- Closes the rear of a fan-cooled motor, holds its rear bearing and carries the fan's cowl. 5,000 a year.
- Datum: shaft axis and the housing's rear face, with a 145 mm bore and a 155 mm outside.
- Four M6 through bolts on 178 mm, at 45°, each clamp with 3/(0.2 × 0.006) = 2.5 kN.
- Winding: 84 to 128 mm across, reaching 11 mm behind; it needs 3 mm of air to metal.
- Bearing: 62 × 16 mm, from 10 mm behind, free to slide. A wave washer, 3 mm high when fitted, pushes on it with 200 N. Radial load is about 90 N.
- A 47 × 7 mm lip seal runs on the 25 mm shaft.
- Cowl: 194 mm inside, four M5 screws 13 mm behind, at 37° and every 90° on.
- The fan turns from 43 mm behind.
- Dust and splashing, up to 40 °C.

Light loads but many seats and lugs: that suits a die casting in A380 aluminium, with walls of 3 to 4 mm so that it fills and cools evenly. The bearing and seal seats are turned afterwards.

- **Spigot:** 145 mm across and 5 mm long, to centre the bearing on the housing.
- **Dish:** 15.5 mm deep inside, which leaves 4.5 mm behind the winding.
- **Bearing seat:** the 62 mm bore ends 29 mm behind the housing's face. That holds the bearing and the 3 mm washer, and the bearing can slide as the shaft warms.
- **Seal:** its 47 mm seat follows directly. The boss ends 39 mm behind, 4 mm short of the fan.
- **Bolt lugs:** 6 mm thick. The bolts pull 11.5 mm outside the housing's rim, so a gusset stands on each side of every bolt.
- **Cowl posts:** one beside each bolt, tapped M5 and turned to 193.8 mm across, so the cowl slips over with 0.1 mm all round.

The part in FreeCAD (millimetres):

```python
"""Rear shield."""

from math import cos, radians, sin, tan
import FreeCAD as App
import Part
from FreeCAD import Vector

LEAD = 2
LEAD_SLOPE = tan(radians(20))
CASING_BACK = 44
COVER_RIM_T = 4
BEARING_OD = 62
BEARING_W = 16
REAR_BEARING_AT = 315
LIP_OD = 47
LIP_W = 7
LIP_HOLE = 30
WAVE_H = 3
BRACKET_AT = CASING_BACK + COVER_RIM_T
BRACKET_L = 77
SPIGOT_L = 5
TIE_R = 89
HOUSING_AT = BRACKET_AT + BRACKET_L
HOUSING_L = 180
HOUSING_R = 76
STATOR_D = 145
SHIELD_AT = HOUSING_AT + HOUSING_L
SHIELD_LUG = 6
SHIELD_POST = 19
SHIELD_BOSS = 8
SHIELD_L = 39
SHIELD_FLOOR = REAR_BEARING_AT + BEARING_W + WAVE_H - SHIELD_AT
COWL_R = 98.5
COWL_T = 1.5  # stiff enough to have its cut edges tumbled
COWL_SCREW_AT, COWL_SCREW_ANGLE, COWL_SEAT_R = 318, 37, COWL_R - COWL_T - 0.1
ORIGIN, AXIS_Z = Vector(0, 0, 0), Vector(0, 0, 1)


def polar(r, angle):
    return r * cos(radians(angle)), r * sin(radians(angle))


def ring_of(r, count=4, start=45):
    return [polar(r, start + 360 * k / count) for k in range(count)]


def outline(corners, inset=0):
    """A closed wire in XY through corners (a, b) or (a, b, radius); inset shrinks a convex one."""
    points = [Vector(c[0], c[1], 0) for c in corners]
    path = []
    for k, corner in enumerate(corners):
        back = (points[k - 1] - points[k]).normalize()
        ahead = (points[(k + 1) % len(points)] - points[k]).normalize()
        inward = (back + ahead).normalize()
        half = back.getAngle(ahead) / 2
        tip = points[k] + inward * (inset / sin(half))
        if len(corner) == 3:
            radius = corner[2] - inset
            reach = radius / tan(half)
            path.append((tip + back * reach, tip + inward * (radius / sin(half) - radius), tip + ahead * reach))
        else:
            path.append((tip,))
    edges = []
    for k, stop in enumerate(path):
        edges.append(Part.LineSegment(path[k - 1][-1], stop[0]).toShape())
        if len(stop) == 3:
            edges.append(Part.Arc(*stop).toShape())
    return Part.Wire(edges)


def rectangle(x, length, width, *radius):
    """The corners of a rectangle centred on (x, 0)."""
    a, b = length / 2, width / 2
    return [(x - a, -b, *radius), (x + a, -b, *radius), (x + a, b, *radius), (x - a, b, *radius)]


def tapered(corners, height, taper):
    """A prism on z = 0 with its sides drafted inward by taper degrees."""
    top = outline(corners, height * tan(radians(taper))).translated(Vector(0, 0, height))
    return Part.makeLoft([outline(corners), top], True, True)


def lead_in(d, mouth, length):
    """The cone at a bore's mouth."""
    return Part.makeCone(d / 2 + length * LEAD_SLOPE, d / 2, length, Vector(0, 0, mouth))


TIE_HOLES = ring_of(TIE_R)


def shield_body():
    """The dished rear shield with lugs for the tie bolts and posts for the cowl; z = 0 lies on the housing."""
    spigot, bearing, lip, hole = STATOR_D / 2, BEARING_OD / 2, LIP_OD / 2, LIP_HOLE / 2
    gusset = Part.makeLoft([outline(rectangle(80, 24, 5.5)).translated(Vector(0, 0, SHIELD_LUG - 1)),
                            outline(rectangle(73, 10, 4.7)).translated(Vector(0, 0, SHIELD_POST - 1.5))], True, False)
    lug = tapered([(70, -5.5), (96, -7, 2), (93, 28, 2), (67, 21)], SHIELD_LUG, 2)
    post = tapered(rectangle(COWL_SEAT_R - 2.8, 7.4, 10, 1.5), SHIELD_POST, 1.5)
    gussets = [gusset.rotated(ORIGIN, AXIS_Z, angle) for angle in (0, 14.5)]  # one each side of the bolt
    lug = lug.fuse([post] + gussets).removeSplitter()

    profile = outline([(68.5, -SPIGOT_L), (spigot, -SPIGOT_L), (spigot, 0), (HOUSING_R, 0), (HOUSING_R - 0.15, 4, 1), (71.5, 4, 1.5), (70.5, 19, 6),
                       (35.5, 19, 2), (35, SHIELD_FLOOR + 3, 3), (27.3, SHIELD_FLOOR + 3, 1.5), (26.8, SHIELD_L, 2), (hole, SHIELD_L),
                       (hole, SHIELD_FLOOR + LIP_W), (lip, SHIELD_FLOOR + LIP_W), (lip, SHIELD_FLOOR),
                       (bearing, SHIELD_FLOOR), (bearing, SHIELD_BOSS), (35, SHIELD_BOSS), (35.5, 15.5, 2), (67, 15.5, 3)])
    profile = profile.rotated(ORIGIN, Vector(1, 0, 0), 90)
    dish = Part.Face(profile).revolve(ORIGIN, AXIS_Z, 360)
    lugs = [lug.rotated(ORIGIN, AXIS_Z, COWL_SCREW_ANGLE + 90 * k) for k in range(4)]
    return dish.fuse(lugs).removeSplitter()


shield = shield_body()
shield = shield.common(Part.makeCylinder(COWL_SEAT_R, 4 * SHIELD_L, Vector(0, 0, -2 * SHIELD_L)))

cuts = [lead_in(BEARING_OD, SHIELD_BOSS, LEAD), lead_in(LIP_OD, SHIELD_FLOOR, LEAD / 2)]
for x, y in TIE_HOLES:
    cuts.append(Part.makeCylinder(3.3, 2 * SHIELD_L, Vector(x, y, -SHIELD_L)))
# the cowl's screw holes, 8 deep from the seat
for x, y in ring_of(COWL_SEAT_R - 8, 4, COWL_SCREW_ANGLE):
    cuts.append(Part.makeCylinder(2.5, 8 + 2, Vector(x, y, COWL_SCREW_AT - SHIELD_AT), Vector(x, y, 0)))

result = shield.cut(cuts).removeSplitter()
Part.show(result)
```
